Customers bolt their boxes to the robot's back, and this is the larger of its two load plates. One a robot, 20 a year. Datum: trunk centre, x forward, y left.

It lies on two rails, 12 mm wide and centred on y = ±67, with M3 threads at x = −250, −189, −110, −40, 40 and 102. The trunk's frame ends at x = −277. Side covers stand at y = ±75.4, and their tops are 3 mm above the rails. The next plate starts at x = 112.7. Foam tape, 2 mm thick when free, has to fill the gaps to the covers and to that plate, squeezed by 30%.

Boxes need M5 threads at x = −200 to 100 in steps of 50, y = ±50. They weigh up to 10 kg. Drinks and chips fall on the plate, and electronics lie below.

A flat sheet does this, cut by laser, countersunk and anodised. I take 5052, 3 mm thick, so that the top lies flush with the covers.

With 100 N in the middle of the 134 mm between the rail screws, the moment is 100 × 134/4 = 3,350 N mm. Spread over 100 mm of plate that is 22 MPa, so the sheet needs no ribs.

The edges follow from the tape: squeezed by 30% it fills 1.4 mm, which makes the plate 148 mm wide and ends it at x = 111.3. The rear edge is flush with the frame.

Three millimetres is too thin for a good M5 thread, and an open thread would let a spill through. Fourteen 6.4 mm holes therefore take blind clinch nuts from below. Twelve M3 screws are sunk into the top, so boxes can sit flat over them.

The model, in CadQuery:

```python
"""Rear deck. x and y are from the trunk's centre; z = 0 is the plate's underside, on the rails."""

import cadquery as cq

HIP_PITCH = 335
CLEAR = {3: 3.4, 4: 4.5}
SINK = {3: 6.72, 4: 8.96}  # ISO 10642 heads
ROLL_FACE = -63
SEAT_T = 5
MIDDLE_X = ROLL_FACE + SEAT_T
END_X = HIP_PITCH + MIDDLE_X
SEAM_X = 112
SEAM = 0.4
DECK_T = 3
DECK_Y = 75
RAIL_Y = 67
REAR_DECK_X = (-250, -189, -110, -40, 40, 102)
PAYLOAD_HOLES = [(x, y) for x in range(-200, 201, 50) for y in (-50, 50)]  # M5 on a 50 mm grid
CLINCH_HOLE = 6.4
SEAL_GAP = 1.4


def over_rails(stations):
    return [(x, side * RAIL_Y) for x in stations for side in (1, -1)]


DECK_EDGE = DECK_Y + SEAM - SEAL_GAP
DECK_SPANS = {"Rear": (-END_X, SEAM_X - SEAL_GAP / 2), "Front": (SEAM_X + SEAL_GAP / 2, END_X)}


def deck(start, end, stations, payload_holes):
    return (
        cq.Workplane("XY")
        .center((start + end) / 2, 0)
        .rect(end - start, 2 * DECK_EDGE)
        .extrude(DECK_T)
        .edges("|Z")
        .fillet(1)
        .faces(">Z")
        .workplane(origin=(0, 0, DECK_T))
        .pushPoints(over_rails(stations))
        .cskHole(CLEAR[3], SINK[3], 90)
        .pushPoints(payload_holes)
        .hole(CLINCH_HOLE)
    )


REAR_NUTS = [hole for hole in PAYLOAD_HOLES if hole[0] < SEAM_X]

result = deck(*DECK_SPANS["Rear"], REAR_DECK_X, REAR_NUTS)
```
